The rod locks the top of a cabinet door behind the body's rim. Measure from the handle's spindle: x to the right, y up, depth back from the door's face.

- A 14-tooth pinion, module 2, 20°, with stub teeth to a radius of 15.6 mm, lies at depth 11.5 to 14.5. It moves the rod down by 22 mm to unlock. The channel's outer wall is at x 22.7.
- A fixed key at x 12.4 to 16.4, y 39 to 45, at the same depth, must stop the rod at both ends of its travel.
- The rim's lower edge is at y 312, and its back face, flat from y 315, at depth 25.5.
- A guide at y 252 to 294 has a passage 10.6 mm wide, centred on x 17.4.

On closing, the rod must draw the door in by 2.8 mm against its seal. Shut, the rim pushes on it with 105 N. We build 2,000 a year, for outdoor use.

Rack, stop and bolt can all be one strip, 10 × 3 mm, laser cut from S355, bent and zinc plated. That saves a joint in the load path.

The edge facing the pinion has seven tooth spaces, enough for the 22 mm stroke. Above them a notch 28 mm long runs past the 6 mm key, so its two ends stop the rod 22 mm apart. From y 100 the strip is cranked back by 14 mm at 45°, which brings its front face to depth 25.5, against the rim.

The tip laps the rim by 19.5 mm and draws back about 2.5 mm clear of it. Its last 13 mm are bent back by 20°. They fall 4.4 mm, more than the 2.8 mm by which the door must be drawn in.

The rim pushes 21 mm beyond the guide: 105 N × 21 mm on a section 10 × 3 mm gives 147 MPa. Bends have an inside radius of 6 mm.

CAD program (CadQuery, mm):

```python
"""Upper rod. Origin on the spindle's axis in the door's face; z points toward the user, so depths are negative z."""

from math import cos, pi, radians, sin, tan
import cadquery as cq

T = 1.5
HEAVY = 3
HEIGHT = 817
FRONT = 24
RIM = 33
HANDLE_Z = 472
PLAY = 0.3
TURN = 90
MODULE, TEETH, ADDENDUM, BACKLASH, PRESSURE = 2, 14, 1.6, 0.3, radians(20)  # stub teeth
PITCH_R = MODULE * TEETH / 2
STROKE = PITCH_R * radians(TURN)
ROD_W, ROD_Z, ROD_TAIL, CRANK_Y, RAMP, RAMP_ANGLE = 10, -11.5, 12, 100, 13, 20
KEY, KEY_Y = (4, 6), 42  # the stop keys stand in line with the teeth
RAMP_RUN, RAMP_RISE = RAMP * cos(radians(RAMP_ANGLE)), RAMP * sin(radians(RAMP_ANGLE))
ROD_KNEE = STROKE - 3 - RAMP_RUN  # past the lip; the withdrawn tip's middle line clears the lip by 3, its front corner by 2.5
ROD_X = PITCH_R - ADDENDUM + ROD_W / 2
ROD_REACH = (HEIGHT - RIM - HANDLE_Z, HANDLE_Z - RIM)  # from the spindle to the top and bottom lips
LATCH_Z = -FRONT - T  # the rod bears here, behind the rim

reach = ROD_REACH[0]

low, high, knee = ROD_Z - HEAVY / 2, LATCH_Z - HEAVY / 2, reach + ROD_KNEE

# Section of the folded bar: corners of its middle line, and the step from each to the upper face
middle = [(-ROD_TAIL, low), (CRANK_Y, low), (CRANK_Y + low - high, high), (knee, high), (knee + RAMP_RUN, high - RAMP_RISE)]
half = HEAVY / 2
crank_step = (half * tan(radians(45 / 2)), half)
steps = [
    (0, half),
    crank_step,
    crank_step,
    (half * tan(radians(RAMP_ANGLE / 2)), half),
    (half * sin(radians(RAMP_ANGLE)), half * cos(radians(RAMP_ANGLE))),
]
upper = [(y + dy, z + dz) for (y, z), (dy, dz) in zip(middle, steps)]
lower = [(y - dy, z - dz) for (y, z), (dy, dz) in zip(middle, steps)]

bar = (
    cq.Workplane("YZ", origin=(ROD_X - ROD_W / 2, 0, 0))
    .polyline(upper + lower[::-1])
    .close()
    .extrude(ROD_W)
)

# bends, 2 thicknesses inside and 3 outside
inner, outer = 2 * HEAVY, 3 * HEAVY
for (y, z), radius in [
    (upper[1], outer),
    (lower[1], inner),
    (upper[2], inner),
    (lower[2], outer),
    (upper[3], outer),
    (lower[3], inner),
]:
    bar = bar.edges("|X").edges(cq.selectors.NearestToPointSelector((ROD_X, y, z))).fillet(radius)

# tooth gaps
gap_x, gap_depth = PITCH_R - ADDENDUM, ADDENDUM + MODULE
mouth = (pi * MODULE + BACKLASH) / 2 + 2 * ADDENDUM * tan(PRESSURE)
root = mouth - 2 * gap_depth * tan(PRESSURE)
gap = (
    cq.Workplane("XY", origin=(0, 0, ROD_Z))
    .polyline([
        (gap_x, -mouth / 2),
        (gap_x + gap_depth, -root / 2),
        (gap_x + gap_depth, root / 2),
        (gap_x, mouth / 2),
    ])
    .close()
    .extrude(-HEAVY)
)
for i in range(-1, 6):
    bar = bar.cut(gap.translate((0, i * pi * MODULE, 0)))

# notch for the stop key
notch = (
    cq.Workplane("XY", origin=(ROD_X - ROD_W / 2, KEY_Y + STROKE / 2, ROD_Z))
    .rect(2 * (KEY[0] + PLAY), STROKE + KEY[1])
    .extrude(-HEAVY)
)

result = bar.cut(notch)
```
